Inside the duct of a small underwater thruster, a fixed centre body must carry a flooded motor and its shaft against 25 N of thrust either way and 0.2 N·m. Measured along the shaft from the outlet, the stator (8 mm bore, 22.2 mm outside) lies at 29 to 45 mm, the 28 mm rotor turns round it from 23 to 47, and a 4 mm lead with its connector already on leaves sideways at 51; the shaft runs in two flanged sleeves, 5.5 mm outside, their flanges seated at 27 and 56.5. The duct's bore is 66 mm at its throat, with grooves 0.6 mm deep that start at 35 mm, at 60°, 180° and 300° (4.4, 14.2 and 4.4 mm wide), and holes for 2 mm screws, one at 38.4 mm in each outer groove and two, 9.2 mm apart, at 47 in the middle one; a nose cap closes the body at 82 mm, held by two 2.2 mm screws 10 mm from the axis, at 90° and 270°, in bosses that end at 68 mm, and 18,000 are needed a year.

Both sleeves must line up, so one moulding holds the stator, the sleeves and the struts. Glass-filled nylon is stiff enough and doesn't corrode. The bearing tube is reamed right through at 5.47 mm, so that both sleeves press in on one axis. Outside, the tube fits the stator's bore and steps out at 45 mm to stop it.

The skirt is 34.8 mm across with a 2.1 mm wall, which leaves at least 1 mm round the rotor. Two flood holes pass through the deck.

Two struts are 2.6 mm thick and swept, with thicker ends for their screws. The third is a 7.6 mm pylon with a channel open along its whole length. A closed hole would not pass the lead's connector, so the lead is laid in from the side. Ears at the pylon's end take a screw on each side of the lead. Three slides in the mould form the struts' ends.

The part in build123d (millimetres):

```python
"""Motor pod. Motor base, bearing tube and three struts in one moulding."""

import math
from build123d import *

SIDES = (1, -1)  # either side of the axis
DRAFT = 1.0
PLAY = 0.2  # between mouldings
CORNER_R = 1.3  # inside, where two walls of a moulding meet
PIN_DRAFT = 0.6
THROAT_Z, THROAT_R, BORE_DRAFT = 18, 33, 0.7
LEAD_HOLE = 4.6
STRUT_ANGLES, STRUT_SCREW_Z, STRUT_END = (60, 180, 300), 38.4, (7, 4.2, 7)  # end: radial, thick, high
STRUT_GROOVE = 0.6
SMALL_PILOT = 1.6
SMALL_PILOT_L = 7
POD_Z, POD_R, POD_WALL, POD_DECK = (35, 82), (17.4, 16.8), 2.1, (54, 56.5)
PYLON_T, PYLON_TOP = 7.6, 58  # the strut that carries the lead
EARS_W, EARS_L, EARS_TOP, EAR_SCREW_Y, EAR_SCREW_Z = 14, 10, 50.5, 4.6, 47  # at its end, a screw on each side of the lead
CAP_SCREW_Y = 10
CAP_BOSS_Z = 68
SLEEVE = (4, 5.5, 4, 9.5, 0.75)  # flanged polymer sleeve: bore, outside, length, flange, its thickness
STATOR_BORE = 8
STATOR_Z = (29, 45)
BELL_Z = (20, 26)
END_PLAY = 0.25


def tan(angle):
    return math.tan(math.radians(angle))


def sin(angle):
    return math.sin(math.radians(angle))


def cos(angle):
    return math.cos(math.radians(angle))


def peg(d, z0, z1, x=0, y=0, draft=DRAFT):
    """A round pin, d across at z0, that narrows towards z1 (or widens, if the draft is negative)."""
    foot, high = Plane((x, y, z0), z_dir=(0, 0, z1 - z0)), abs(z1 - z0)
    return Solid.make_cone(d / 2, d / 2 - high * tan(draft), high, foot) if draft else Solid.make_cylinder(d / 2, high, foot)


def pad(w, h, r, z0, z1, x=0, y=0, draft=DRAFT):
    """A rounded rectangle, w by h at z0, that narrows towards z1."""
    less = abs(z1 - z0) * tan(draft)
    with BuildPart() as block:
        for z, k in ((z0, 0), (z1, less)) if draft else ((z0, 0),):
            with BuildSketch(Plane((x, y, z))):
                RectangleRounded(w - 2 * k, h - 2 * k, max(r - k, 0.2))
        loft(ruled=True) if draft else extrude(amount=z1 - z0)
    return block.part.solid()


def radial(angle, r, z):
    """A frame on a circle about z, whose own z points outward."""
    return Plane((r * cos(angle), r * sin(angle), z), (0, 0, 1), (cos(angle), sin(angle), 0))


def turned(profile):
    """A body of revolution about z from (radius, z) corners."""
    return Solid.revolve(Face(Wire.make_polygon([(r, 0, z) for r, z in profile])), 360, Axis.Z)


def bore_r(z):
    return THROAT_R + abs(z - THROAT_Z) * tan(BORE_DRAFT)


def bore(less=0):
    return turned([(0, -1), *((bore_r(z) - less, z) for z in (-1, THROAT_Z, 90)), (0, 90)])


def strut_screws(r):
    """A frame on the line of each screw that holds a strut, so far out: one for each thin strut, two for the pylon."""
    lines = [*((a, 0, STRUT_SCREW_Z) for a in STRUT_ANGLES[::2]), *((STRUT_ANGLES[1], s * EAR_SCREW_Y, EAR_SCREW_Z) for s in SIDES)]
    return [Plane(radial(a, r, z).location * Pos(0, aside)) for a, aside, z in lines]


def fin(edge, z0, z1, thick):
    """A thin radial plate along x with that side view, which tapers from z0 to z1."""
    with BuildPart() as plate:
        with BuildSketch(Plane.XZ):
            add(Face(edge))
        extrude(amount=thick, both=True)
        add(pad(100, thick, 0.3, z0, z1, draft=0.6), mode=Mode.INTERSECT)
    return plate.part.solid()


def swept_strut(root, tip):
    """A strut whose leading edge sweeps down from high on the pod to the duct."""
    z0, inner, outer = POD_Z[0], POD_R[0] - 1.6, THROAT_R + 1
    corners = [(outer, tip), (outer, root), (inner, root), (inner, POD_Z[1] - 1)]
    belly = ((inner + outer) / 2 - 2.2, (tip + POD_Z[1]) / 2 - 2)
    side = Wire([*(Edge.make_line(a, b) for a, b in zip(corners, corners[1:])), Edge.make_three_point_arc(corners[-1], belly, corners[0])])
    return fin(side, z0, POD_Z[1], 2.6)


def pylon_channel(grow=0):
    """Open from end to end towards the rotor: the stator's lead, with its plug on, is laid into it as the stator goes onto its tube."""
    inner, outer = POD_R[0] - POD_WALL - 1.5, THROAT_R + 3
    return pad(outer - inner + 2 * grow, LEAD_HOLE + 0.3 + 2 * grow, 0.5, POD_Z[0] - 1, POD_DECK[0] + 1 + grow, -(inner + outer) / 2, draft=0.6)


STRUT_FIT = 0.03 - STRUT_GROOVE  # the struts' ends reach into the duct's grooves
SLEEVE_LOW = BELL_Z[1] + END_PLAY + SLEEVE[4]  # the bearing tube's end
SLEEVE_BORE = SLEEVE[1] - 0.03  # reamed through, so that both sleeves press in, in line
drilled = True

(z0, z1), (r0, r1), (d0, d1), seat = POD_Z, POD_R, POD_DECK, SLEEVE_BORE / 2
radial_l, thick, high = STRUT_END
with BuildPart() as struts:
    for angle in (STRUT_ANGLES[0], STRUT_ANGLES[2]):
        add([Rot(Z=angle) * s for s in (swept_strut(z0, z0 + high - 1), pad(radial_l + 2, thick, 1, z0, z0 + high, THROAT_R + 1 - radial_l / 2))])
    add(Rot(Z=STRUT_ANGLES[1]) * swept_strut(PYLON_TOP - 2, PYLON_TOP))
    add([pad(19.6, PYLON_T, 0.8, z0, PYLON_TOP, -25.6), pad(2 * EARS_L, EARS_W, 2, z0, EARS_TOP, -THROAT_R - 2)])
    add(bore(STRUT_FIT), mode=Mode.INTERSECT)
with BuildPart() as pod:
    with BuildSketch(Plane.XZ) as section:
        Polygon((r0 - POD_WALL, z0), (r0, z0), (r1, z1 - PLAY), (r1 - POD_WALL + 0.1, z1 - PLAY), (r1 - POD_WALL - 0.2, d1), (seat + 0.3, d1), (seat - 0.5, d1 - 0.8),
                (seat - 0.15, SLEEVE_LOW + 0.45), (seat + 0.3, SLEEVE_LOW), (STATOR_BORE / 2 - 0.2, SLEEVE_LOW), (STATOR_BORE / 2 - 0.02, STATOR_Z[1]), (5, STATOR_Z[1]), (5.2, d0),
                (r0 - POD_WALL - 0.3, d0), align=None)
        fillet([v for v in section.vertices() if v.X > 5 and d0 - PLAY < v.Y < d1 + PLAY], CORNER_R)
    revolve(axis=Axis.Z)
    add(struts.part)
    add([peg(5, CAP_BOSS_Z, d1, 0, s * CAP_SCREW_Y, -0.6) for s in SIDES])
    add([pylon_channel(), *(peg(1.8, CAP_BOSS_Z, d1 + 0.5, 0, s * CAP_SCREW_Y, PIN_DRAFT) for s in SIDES)], mode=Mode.SUBTRACT)
    if drilled:
        add([f * peg(SMALL_PILOT, 0, -SMALL_PILOT_L, draft=0) for f in strut_screws(THROAT_R + 1)], mode=Mode.SUBTRACT)
        add(peg(SLEEVE_BORE, SLEEVE_LOW, d1, draft=0), mode=Mode.SUBTRACT)
    add([peg(3, d0, d1, s * 10, 0, 0) for s in SIDES], mode=Mode.SUBTRACT)  # flood holes

result = pod.part
```
